- Holds a drain mesh against the inside of a pool robot's dirt box, so that water runs out and dirt stays. Datum: centre of the drain port.
- Box wall: 3 mm plastic. The port is 154 × 30 mm, split into four equal windows by 6 mm upright bars.
- Mesh: 0.5 mm polyester, cut to this part's outline.
- Screws: 4.2 × 13 mm tapping screws from outside, at x 0 and ±78, y ±20.5.
- Room: 20 mm into the box, 186 × 54 mm along the flat of the wall.
- People reach in to scoop out dirt, so nothing sharp may stick out.
- Chlorinated water; the mesh is changed when torn.
- 240 a year.

The screws come from outside, so this frame is also their nut. After the box wall and the mesh, a 13 mm screw has 13 − 3 − 0.5 = 9.5 mm left. Acetal plate of 9.53 mm would use all of that, but cover the point by only 0.03 mm. A tapping screw of this length may be 0.8 mm over, and its point would then stick out by nearly as much where hands scoop. So the plate is 12.7 mm thick: that covers the longest screw by 2.4 mm, and with the mesh takes 13.2 of the 20 mm of room. Acetal also holds a tapping thread well enough for the mesh to be changed.

The outline is 176 × 52 mm, a border of 11 mm all round the port. Along the long sides the 3.2 mm pilot holes sit in the middle of that border, with 3.9 mm of plastic on each side.

Four windows of 34 × 30 mm repeat those of the port. Bar lies over bar, so no drain area is lost, and the mesh is held between them as well as at its edge. Being flat, the part is routed from plate in one setting; the pilots are drilled in a jig.

The model, in build123d:

```python
"""Screen frame."""

from build123d import *

PORT_BAR = 4
SCREEN = (176, 52, 4)
SCREEN_PORT = (154, 30)
SCREEN_WINDOWS = 4
SCREEN_BAR = 6
FRAME_T, SCREEN_SCREWS = 12.7, [(x, y) for x in (-78, 0, 78) for y in (-20.5, 20.5)]  # thick enough to cover the longest screw's point
BRIDGE_PILOT = 3.2


def pad(size, z=0, grow=0):
    """A rounded rectangle (length, width, radius) at height z."""
    with BuildSketch() as sketch:
        RectangleRounded(size[0] + 2 * grow, size[1] + 2 * grow, size[2] + grow)
    return Plane.XY.offset(z) * sketch.sketch


def barred(size, count, bar=PORT_BAR):
    """An opening (length, width) that bars divide into windows."""
    with BuildSketch() as sketch:
        with GridLocations((size[0] + bar) / count, 0, count, 1):
            RectangleRounded((size[0] + bar) / count - bar, size[1], 3.5)
    return sketch.sketch


with BuildPart() as frame:
    extrude(pad(SCREEN), FRAME_T)
    extrude(barred(SCREEN_PORT, SCREEN_WINDOWS, SCREEN_BAR), FRAME_T, mode=Mode.SUBTRACT)
    with Locations(*SCREEN_SCREWS):
        Hole(BRIDGE_PILOT / 2)

result = frame.part
```
